The upper part of a drone's battery guide rail stands free above the frame and needs a hold against sideways pushes. An M6 frame bolt with a 10.5 mm head is close by; where its axis meets the frame's flat top is the datum. The rail's back is an upright plane 27 mm away, and its M4 screw lies 14.5 mm above the frame, straight across from the bolt. Other fittings lie on the frame to both sides of the bolt: one begins 9 mm from its axis and the other 13.5, and both reach to 11 mm from the axis towards the rail. The rail's top, which the battery meets first as it goes in, is 95.5 mm above the frame, and the rail's next screw is 82.5 mm below the frame's top. The battery pushes with up to 80 N, square to the rail's back. It is washed daily, and 1,200 a year are needed.

One bend joins a bolt to a screw, so this is an angle of 3 mm 5052, laser-cut and powder-coated. It uses a bolt that is there anyway.

The foot is 15 mm wide where it lies between the neighbouring fittings. That carries the bolt's head and leaves 1.5 mm to the nearer fitting. Past them it widens to 32 mm, and the upright keeps that width behind the rail.

The push of 80 N is worst at the rail's top, where the battery goes on. The rail then levers about its next screw and bears on the upright's upper edge, 22.5 mm up, with 80 × 178 / 105 = 136 N, which makes 3.1 N m at the foot. In 2 mm sheet the narrow part would have 15 × 2² / 6 = 10 mm³ and bend with about 305 MPa, and this sheet yields at about 190. So the sheet is 3 mm thick: 15 × 3² / 6 = 22.5 mm³ brings the stress down to about 136 MPa. The bend's inner radius is 3 mm too, so that the sheet doesn't crack. The upright ends 22.5 mm above the frame, 8 mm past its screw. A 6.6 mm hole takes the bolt and a 4.5 mm one the screw. A 20 mm screw has its head's top 11.5 mm in front of the rail's back, so with 3 mm of sheet and a 5 mm lock nut it would end only 0.5 mm past the nut, less than one thread. The rail's designer is asked for a 25 mm screw here.

The model, in FreeCAD:

```python
"""Rail bracket. Holds a rail above the frame; its foot lies under a frame bolt.

The bolt's axis meets the frame's flat top at (0, 155, 568.5); z is up, and the rail lies towards -y.
"""

import math
import FreeCAD as App
import Part
from FreeCAD import Vector

CLEARANCE = {3: 3.4, 4: 4.5, 5: 5.5, 6: 6.6}
ARM_Z = 545
BEAM_H = 40
SIDE_Y = 155
CAST_WALL = 3.5
CORNER_TOP = BEAM_H / 2 + CAST_WALL
SHEET_T, SHEET_R = 3, 3  # at 2 mm the foot would yield when the battery pushes on the rail's top
CRADLE_HALF = 128
RAIL_SCREW_Z, RAIL_BRACKET_TOP, RAIL_BRACKET_W, RAIL_FOOT_W = 583, 591, 32, 15


def bent_strip(y0, y1, z0, z1, half):
    """Sheet bent from a foot along y to a wall along z, half wide to each side of the YZ plane."""
    outer = SHEET_R + SHEET_T
    yc, zc = y0 + outer, z0 + outer  # the bend's axis
    c = math.cos(math.radians(45))

    def point(y, z):
        return Vector(-half, y, z)

    def bend(r):
        return Part.Arc(point(yc - r, zc), point(yc - r * c, zc - r * c), point(yc, zc - r)).toShape()

    section = Part.Wire([
        bend(outer),
        Part.makeLine(point(yc, z0), point(y1, z0)),
        Part.makeLine(point(y1, z0), point(y1, z0 + SHEET_T)),
        Part.makeLine(point(y1, z0 + SHEET_T), point(yc, z0 + SHEET_T)),
        bend(SHEET_R),
        Part.makeLine(point(y0 + SHEET_T, zc), point(y0 + SHEET_T, z1)),
        Part.makeLine(point(y0 + SHEET_T, z1), point(y0, z1)),
        Part.makeLine(point(y0, z1), point(y0, zc)),
    ])
    return Part.Face(section).extrude(Vector(2 * half, 0, 0))


def block(points, z0, z1):
    """A prism on a polygon from z0 to z1."""
    corners = [Vector(x, y, z0) for x, y in points]
    return Part.Face(Part.makePolygon(corners + corners[:1])).extrude(Vector(0, 0, z1 - z0))


RAIL_FOOT_Z, RAIL_FOOT_FROM, RAIL_FOOT_TO = ARM_Z + CORNER_TOP, SIDE_Y - 13, SIDE_Y + 8
RAIL_PLAN = [(RAIL_BRACKET_W / 2, CRADLE_HALF - 1), (RAIL_BRACKET_W / 2, RAIL_FOOT_FROM - 6), (RAIL_FOOT_W / 2, RAIL_FOOT_FROM), (RAIL_FOOT_W / 2, RAIL_FOOT_TO)]

part = bent_strip(CRADLE_HALF, RAIL_FOOT_TO, RAIL_FOOT_Z, RAIL_BRACKET_TOP, RAIL_BRACKET_W)
part = part.common(block(RAIL_PLAN + [(-x, y) for x, y in RAIL_PLAN[::-1]], RAIL_FOOT_Z - 1, RAIL_BRACKET_TOP + 1))
part = part.cut(Part.makeCylinder(CLEARANCE[6] / 2, SHEET_T + 2, Vector(0, SIDE_Y, RAIL_FOOT_Z - 1)))
part = part.cut(Part.makeCylinder(CLEARANCE[4] / 2, SHEET_T + 2, Vector(0, CRADLE_HALF - 1, RAIL_SCREW_Z), Vector(0, 1, 0)))

result = part.removeSplitter()
Part.show(result)
```
